Please design the hand cover for the lower handle of a coax crimper. The handle is a hardened steel channel, 22 mm wide. From the jaws' rear face (x 0, rearward) it runs from x -10 to 116; its underside is at z 2.5, the cable axis at z 15.5.

- Keying: floor slots of 21 x 7.5 mm at x 13 and 38, and five 4 to 8 mm holes per wall.
- Keep visible from x 20 on: the scale along the near wall's edge, z 18.3, x 10 to 45.
- Keep open: the channel and the cable's way out at the nose.
- A 4 mm end plate is welded into the channel, x -6.5 to -2.5. After moulding, two jaw pins go in through it from the front, 6.1 mm either side of the middle at z 8.2; they are 2.35 mm thick, with a 3 mm collar in front of the plate.
- Main rivet at x 110.5, z 22: 6.5 mm neck on the near side, a 6.8 mm tail spun on the far side.
- Two 3.5 mm pins, driven from the far side at x 78.4 and 90, z 9.7.
- A wire latch hinges at x 2.5, z 16.5, its legs 14.2 mm from the middle; it should click.
- The jaw spring ends at x 2.8 and mustn't back out.

The hand squeezes with 400 N. 50,000 a year.

The cover only has to carry the hand, so it can be soft. I mould TPE straight over the channel; it flows through the slots and holes and keys itself without glue. At 27 mm wide it leaves a 2.5 mm skin on each wall.

Its side drops to z 13 between x 18 and 50, which bares the scale from x 12 on; the slope in front hides most of the mark at x 10. Beside the latch's hinge stand two lugs that reach 14.7 mm from the middle, so each leg must spring 0.5 mm to pass. A 3.6 mm post rises through the front floor slot and stands about 0.3 mm behind the jaw spring, which keeps the hooks in.

The far side has a 9 mm hole for spinning the rivet's tail and 4 mm holes for driving the pins. The near side has a close 6.6 mm hole round the rivet's neck. Five shallow ribs, cut only 0.7 mm deep, and 1 degree of draft let the mould halves part sideways.

The model, in FreeCAD:

```python
"""Lower grip."""

import FreeCAD as App
import Part
from FreeCAD import Vector
from math import copysign, cos, radians, sin, sqrt, tan

AXIS_Z = 15.5                                       # cable and plunger
PIVOT = (110.5, 22)
LINK_PIN, LINK_L = (93.5, 23.7), 34
OPEN = 44
PIN_PLAY, LOOSE_PLAY = 0.1, 0.15                    # pins and slider are greased
SHEET, BEND_R, DRAFT = 1.6, 2.4, 1


def trunnion_x(angle):
    """Where the slider's trunnions stand with the lever raised by that angle."""
    x, z, turn = LINK_PIN[0] - PIVOT[0], LINK_PIN[1] - PIVOT[1], radians(angle)
    crank_x, crank_z = x * cos(turn) + z * sin(turn), z * cos(turn) - x * sin(turn)
    return PIVOT[0] + crank_x - sqrt(LINK_L**2 - (PIVOT[1] + crank_z - AXIS_Z) ** 2)


STROKE = trunnion_x(OPEN) - trunnion_x(0)           # 11 mm
FRAME_W, FRAME_Z, FRAME_FRONT, FRAME_REAR = 22, 2.5, -10, 110.5
CHANNEL_W, FLOOR_Z = FRAME_W - 2 * SHEET, FRAME_Z + SHEET
SCALE_Z, NOSE_TOP, REAR_TOP, STEEL_REAR = 18.3, 21.4, 28.2, 116.3
FRAME_WALL = [(FRAME_FRONT, 18.3, 1), (-6.5, NOSE_TOP, 1), (3, NOSE_TOP, 2), (8, SCALE_Z, 2), (48, SCALE_Z, 3), (53.5, 22.8, 6), (100.5, REAR_TOP, 5),
              (112.5, REAR_TOP, 1), (STEEL_REAR, 24, 2), (STEEL_REAR, 16.5, 3), (FRAME_REAR, 7.5, 1)]
KEY_SLOTS, KEY_SLOT = (13, 38), (21, 7.5)           # the grip keys into the floor
KEY_HOLES = [((56, 11.7), 4), ((66, 11.7), 4), ((84, 15), 6), ((96, 15), 8), ((107, 13), 6)]   # and into the walls, clear of the slider's lands
JAW_T = 2.5
JAW_PIN = (6.1, 8.2)
PLATE_T, PLATE_TOP, PLATE_HOLE, LINING = 4, 19, 2.5, 0.8
PLATE_X = -JAW_T - PLATE_T
NOTCH_Z = AXIS_Z - 5
PLATE_HALF = [(FRAME_W / 2, FLOOR_Z, 1), (FRAME_W / 2, PLATE_TOP, 1), (6.9, PLATE_TOP, 1), (4.7, NOTCH_Z - LINING, 5.5)]
PLATE_OUTLINE = PLATE_HALF + [(-y, z, radius) for y, z, radius in reversed(PLATE_HALF)]
WINDOW_W, WINDOW_TOP, WINDOW_R = PLATE_T + LOOSE_PLAY, PLATE_TOP + LOOSE_PLAY, 0.8
GROOVE_W, GROOVE_DEPTH, RIB_L, RIB_DEPTH = 0.8, 0.4, 8, 0.7
GRIP_W, GRIP_EDGE, GRIP_CORNER = 27, 2, 4
NOSE = [(-10.3, 0), (-14.9, 5.3), (-12, 19), (-9.5, NOSE_TOP)]
FACET_W, FACET_BACKS = 3.2, (4.2, 5.5, 3.2)         # the three facets round the nose
GRIP_SIDE = [*NOSE, (4.5, NOSE_TOP), (18, 13), (50.5, 13), (57.3, 19.5), (85.5, 19.5), (100.3, REAR_TOP), (115, REAR_TOP), (118.5, 22.5), (118, 7), (112.5, 0)]
HEX_AF, HEX_FLOOR = 14, -7.5                        # pocket round the cable
NOTCH = [(-7, 23), (-4.1, NOTCH_Z, 4.7), (4.1, NOTCH_Z, 4.7), (7, 23)]
NOSE_SLOT, NOSE_HOLE = (14, 2.2), 3.2
PEEN_D, ACCESS_D = 9, 4                             # holes in the far side, to set the main rivet and drive the guide pins in
GRIP_GROOVE = [(-0.8, -1), (7.7, 8.8), (52.5, 8.8), (58, 15.5), (85.8, 15.5), (96.2, 3.7), (96.2, -1)]
GRIP_RIB_X, GRIP_RIB_PITCH, GRIP_RIB_LEAN, GRIP_RIB_TOPS = 13.8, 14.3, 40, (7, 7, 7, 13.6, 13.6)
RECESS, RECESS_START, RECESS_SLOPE = [(97, 4.2), (111.3, 4.2), (115.2, 8), (115.7, 20), (97, 20)], (99.5, 4.2), 2
POST_X, POST_D, POST_H = 4.9, 3.6, 6                # keeps the jaw spring's hooks in their holes
LUG_AT, LUG, LUG_H, LUG_LEAN = (0.9, 18.2), (4.5, 2), 1.2, 12   # detents: the bail's legs spring 0.5 aside to pass them
RIVET_NECK_D = 6.5
SLIDER_FRONT = 55.5
SLIDER_HEAD = 10
TAIL_TOP = 7.7
GUIDE_D = 3.5
GUIDE_CHAMFER = 0.6
GUIDE_PLAY = 0.25                                   # over the tail; between the walls the pins spring open and take some of it
GUIDE_END = -FRAME_W / 2 - GUIDE_CHAMFER
GUIDES = [(x, TAIL_TOP + GUIDE_PLAY + GUIDE_D / 2) for x in (SLIDER_FRONT + SLIDER_HEAD + STROKE + GUIDE_D / 2, 90)]
BAIL_AT = (2.5, 16.5)
BAIL_HOLE = 2


def outline(corners, plane="XZ", offset=0):
    """A wire through corners, rounded where they carry a radius."""
    points = [Vector(x, offset, z) if plane == "XZ" else Vector(offset, x, z) for x, z, *_ in corners]
    bends = []
    for before, at, after, corner in zip(points[-1:] + points[:-1], points, points[1:] + points[:1], corners):
        if len(corner) == 2:
            bends.append((at,))
            continue
        radius = corner[2]
        a, b = (before - at).normalize(), (after - at).normalize()
        half = a.getAngle(b) / 2
        reach = radius / tan(half)
        middle = at + (a + b).normalize() * (radius / sin(half) - radius)
        bends.append((at + a * reach, middle, at + b * reach))
    edges = []
    for bend, following in zip(bends, bends[1:] + bends[:1]):
        if len(bend) == 3:
            edges.append(Part.Arc(*bend).toShape())
        edges.append(Part.LineSegment(bend[-1], following[0]).toShape())
    return Part.Wire(edges)


def inset(corners, depth):
    """The corners of the outline that far inside another, whose corners run clockwise."""
    moved = []
    for before, (x, z, *radius), after in zip(corners[-1:] + corners[:-1], corners, corners[1:] + corners[:1]):
        a = Vector(x - before[0], z - before[1], 0).normalize()
        b = Vector(after[0] - x, after[1] - z, 0).normalize()
        reach = depth / (1 + a.dot(b))
        turn = a.cross(b).z
        moved.append((x + reach * (a.y + b.y), z - reach * (a.x + b.x), *[r + copysign(1, turn) * depth for r in radius]))
    return moved


def prism(corners, width=2 * GRIP_W, plane="XZ"):
    across = Vector(0, width, 0) if plane == "XZ" else Vector(width, 0, 0)
    return Part.Face(outline(corners, plane, -width / 2)).extrude(across)


def slot(at, along, length, width, depth):
    """A bar with round ends, centred on a point and extruded by the vector depth."""
    side = depth.cross(along).normalize() * (width / 2)
    end, tip = along * ((length - width) / 2), along * (length / 2)
    wire = Part.Wire([
        Part.LineSegment(at - end - side, at + end - side).toShape(),
        Part.Arc(at + end - side, at + tip, at + end + side).toShape(),
        Part.LineSegment(at + end + side, at - end + side).toShape(),
        Part.Arc(at - end + side, at - tip, at - end - side).toShape(),
    ])
    return Part.Face(wire).extrude(depth)


def half_space(at, normal):
    """All of the grip's surroundings on the normal's side of a plane."""
    return Part.makeCylinder(200, 200, at, normal)


def cross_hole(at, d):
    return Part.makeCylinder(d / 2, 2 * GRIP_W, Vector(at[0], -GRIP_W, at[1]), Vector(0, 1, 0))


def trough(width, back, edge, radius):
    """A long bar along x, from the height back, where its corners are round, to the height edge."""
    return prism([(-width / 2, edge), (-width / 2, back, radius), (width / 2, back, radius), (width / 2, edge)], 260, "YZ")


def grip_core(depth):
    """The grip so far under its skin, as a long bar."""
    half, foot, corner = GRIP_W / 2 - depth, depth + GRIP_W / 2 * tan(radians(DRAFT)), GRIP_CORNER - depth
    return prism([(0, depth), (half, foot, corner), (half, 30), (-half, 30), (-half, foot, corner)], 260, "YZ")


def groove(path):
    """What a groove along the path takes off the grip. The path closes below the grip."""
    corners = [path[0], *[(x, z, 1) for x, z in path[1:-1]], path[-1]]
    ring = prism(inset(corners, -GROOVE_W / 2)).cut(prism(inset(corners, GROOVE_W / 2)))
    return ring.cut(grip_core(GROOVE_DEPTH))


def scallop(x, lean, low, high):
    """The ramp in front of a rib, between two heights. The rib leans back from (x, 0)."""
    slant, start = tan(radians(lean)), x - RIB_L
    sections = []
    for at, depth in ((start, -0.05), (x + 0.5, RIB_DEPTH)):
        corners = [Vector(at + slant * z, y, z) for y, z in ((-50, -50), (50, -50), (50, 50), (-50, 50), (-50, -50))]
        plane = Part.Face(Part.makePolygon(corners))
        sections.append(plane.common(grip_core(depth)).Faces[0].OuterWire)
    block = prism([(at + slant * z, z) for at, z in ((start + 0.2, low), (x, low), (x, high), (start + 0.2, high))])
    return block.cut(Part.makeLoft(sections, True, True))


def folded_frame():
    frame = (
        trough(FRAME_W, FRAME_Z, 30, BEND_R + SHEET)
        .cut(trough(CHANNEL_W, FLOOR_Z, 31, BEND_R))
        .common(prism([(FRAME_FRONT, 0), *FRAME_WALL, (FRAME_REAR, 0)]))
    )
    for x in KEY_SLOTS:
        frame = frame.cut(slot(Vector(x, 0, 0), Vector(1, 0, 0), *KEY_SLOT, Vector(0, 0, FLOOR_Z)))
    window = prism([(PLATE_X, 0), (PLATE_X + WINDOW_W, 0), (PLATE_X + WINDOW_W, WINDOW_TOP, WINDOW_R), (PLATE_X, WINDOW_TOP, WINDOW_R)], FRAME_W)
    for side in (1, -1):
        frame = frame.cut(window.translated(Vector(0, side * (CHANNEL_W / 2 - BEND_R + FRAME_W / 2), 0)))
    for at, d in KEY_HOLES:
        frame = frame.cut(cross_hole(at, d))
    return frame


def end_plate():
    return Part.Face(outline(PLATE_OUTLINE, "YZ", PLATE_X)).extrude(Vector(PLATE_T, 0, 0))


def grip_body():
    """The lower grip's outer form, with draft from the middle plane."""
    half, slope = GRIP_W / 2, tan(radians(RECESS_SLOPE))

    # a sharp-edged core, GRIP_EDGE under the skin
    near, far = [
        [Vector(x, y, z) for x, z in inset(GRIP_SIDE, GRIP_EDGE / cos(radians(DRAFT)) - y * tan(radians(DRAFT)))]
        for y in (GRIP_EDGE - half, half - GRIP_EDGE)
    ]
    sides = zip(near, near[1:] + near[:1], far[1:] + far[:1], far)
    faces = [Part.Face(Part.makePolygon([*loop, loop[0]])) for loop in (near, far, *sides)]
    core = Part.makeSolid(Part.Shell(faces))
    for (x0, z0), (x1, z1), back in zip(NOSE, NOSE[1:], FACET_BACKS):
        way = Vector(x1 - x0, 0, z1 - z0).normalize()
        normal = way.cross(Vector(way.z * back, -FACET_W, -way.x * back)).normalize()
        core = core.common(half_space(Vector(x0, FACET_W - half, z0) + normal * GRIP_EDGE, normal))
    core = core.Solids[0]
    bottom_edge = min(core.Edges, key=lambda edge: (edge.CenterOfMass - Vector(50, -half, 0)).Length)
    core = core.makeFillet(GRIP_CORNER - GRIP_EDGE, [bottom_edge]).Solids[0]

    # growing the core rounds every outer edge
    skin = core.makeOffsetShape(GRIP_EDGE, 0.0001, inter=True, join=0).Shells[0]
    body = Part.makeSolid(skin).common(half_space(Vector(0, 0, 0), Vector(0, -1, 0)))

    lean = radians(LUG_LEAN)
    lug = slot(Vector(LUG_AT[0], GRIP_EDGE - half, LUG_AT[1]), Vector(sin(lean), 0, cos(lean)), *LUG, Vector(0, -GRIP_EDGE - LUG_H, 0))
    lug_end = min(lug.Faces, key=lambda face: face.CenterOfMass.y)
    lug = lug.makeFillet(LUG[1] / 2 - 0.1, lug_end.Edges)

    # the recess at the rear runs out forward and upward
    recess = prism(RECESS).common(half_space(Vector(RECESS_START[0], -half, RECESS_START[1]), Vector(slope, -1, -slope)))
    body = body.fuse(lug).cut(recess)
    return body.fuse(body.mirror(Vector(0, 0, 0), Vector(0, 1, 0)))


def grip_room():
    """The channel inside the frame. It is open at the rear, where the peen for the nose pins comes in"""
    post = Part.makeCone(POST_D / 2, POST_D / 2 - POST_H * tan(radians(DRAFT)), POST_H, Vector(POST_X, 0, FRAME_Z))
    return (
        trough(CHANNEL_W, FLOOR_Z, 40, BEND_R)
        .common(prism([(-JAW_T - 0.3, 40), (-JAW_T, WINDOW_TOP), (-JAW_T, 0), (120, 0), (120, 40)]))
        .cut(post)
    )


def hexagon(x, across_flats):
    """A hexagon round the cable, with a corner on top."""
    radius = across_flats / 2 / cos(radians(30))
    corners = [(radius * cos(radians(a)), AXIS_Z + radius * sin(radians(a))) for a in range(30, 390, 60)]
    return outline(corners, "YZ", x)


def rectangle(x, z, width, height):
    """A rectangle across the grip, centred on (x, 0, z)."""
    y, h = width / 2, height / 2
    return outline([(-y, z - h), (y, z - h), (y, z + h), (-y, z + h)], "YZ", x)


def nose_openings():
    """Hexagon pocket, cable notch, the slot by which the mould holds the frame's floor, and the pins' holes."""
    front = NOSE[1][0] - 2
    spread = tan(radians(DRAFT))

    hex_l = HEX_FLOOR - front
    pocket = Part.makeLoft([hexagon(HEX_FLOOR, HEX_AF), hexagon(front, HEX_AF + 2 * hex_l * spread)], True, True)

    notch = NOTCH[::-1]
    cable_notch = Part.makeLoft(
        [outline(notch, "YZ", 1 - JAW_T), outline(inset(notch, front * spread), "YZ", 1 - JAW_T + front)], True, True
    )

    slot_l = FRAME_FRONT - front
    slot_z = FRAME_Z + NOSE_SLOT[1] / 2 - 0.1
    floor_slot = Part.makeLoft(
        [
            rectangle(FRAME_FRONT, slot_z, *NOSE_SLOT),
            rectangle(front, slot_z, NOSE_SLOT[0] + 2 * slot_l * spread, NOSE_SLOT[1] + 2 * slot_l * spread),
        ],
        True,
        True,
    )

    openings = pocket.fuse(cable_notch).fuse(floor_slot)
    for side in (1, -1):
        y, z = side * JAW_PIN[0], JAW_PIN[1]
        pin_hole = Part.makeCylinder(PLATE_HOLE / 2, 2 * PLATE_T, Vector(PLATE_X - PLATE_T, y, z), Vector(1, 0, 0))
        cone = Part.makeCone(NOSE_HOLE / 2, NOSE_HOLE / 2 + 0.1, PLATE_X - front, Vector(PLATE_X, y, z), Vector(-1, 0, 0))
        openings = openings.fuse(pin_hole).fuse(cone)
    return openings


def guide_openings():
    """Left by the mould's core pins, which keep the guide pins' holes free."""
    holes = [Part.makeCylinder(GUIDE_D / 2, FRAME_W + 1, Vector(x, GUIDE_END, z), Vector(0, 1, 0)) for x, z in GUIDES]
    access = [Part.makeCylinder(ACCESS_D / 2, 10, Vector(x, FRAME_W / 2, z), Vector(0, 1, 0)) for x, z in GUIDES]
    return holes[0].multiFuse(holes[1:] + access)


def plate_seams():
    """The gaps between the end plate and its windows, which the welds fill."""
    seam = prism([(PLATE_X, FLOOR_Z), (PLATE_X + WINDOW_W, FLOOR_Z), (PLATE_X + WINDOW_W, WINDOW_TOP), (PLATE_X, WINDOW_TOP)], SHEET)
    y = (FRAME_W - SHEET) / 2
    return seam.translated(Vector(0, y, 0)).fuse(seam.translated(Vector(0, -y, 0)))


grip = grip_body().cut(groove(GRIP_GROOVE))
for i, top in enumerate(GRIP_RIB_TOPS):
    grip = grip.cut(scallop(GRIP_RIB_X + i * GRIP_RIB_PITCH, GRIP_RIB_LEAN, -1, top))
for room in (grip_room(), folded_frame(), end_plate(), plate_seams(), guide_openings(), nose_openings()):
    grip = grip.cut(room)
grip = grip.cut(cross_hole(BAIL_AT, BAIL_HOLE))
for side, d in ((1, RIVET_NECK_D + PIN_PLAY), (-1, PEEN_D)):   # both ends of the rivet bear on the steel
    grip = grip.cut(Part.makeCylinder(d / 2, GRIP_W, Vector(PIVOT[0], 0, PIVOT[1]), Vector(0, -side, 0)))

result = grip.removeSplitter()
Part.show(result)
```
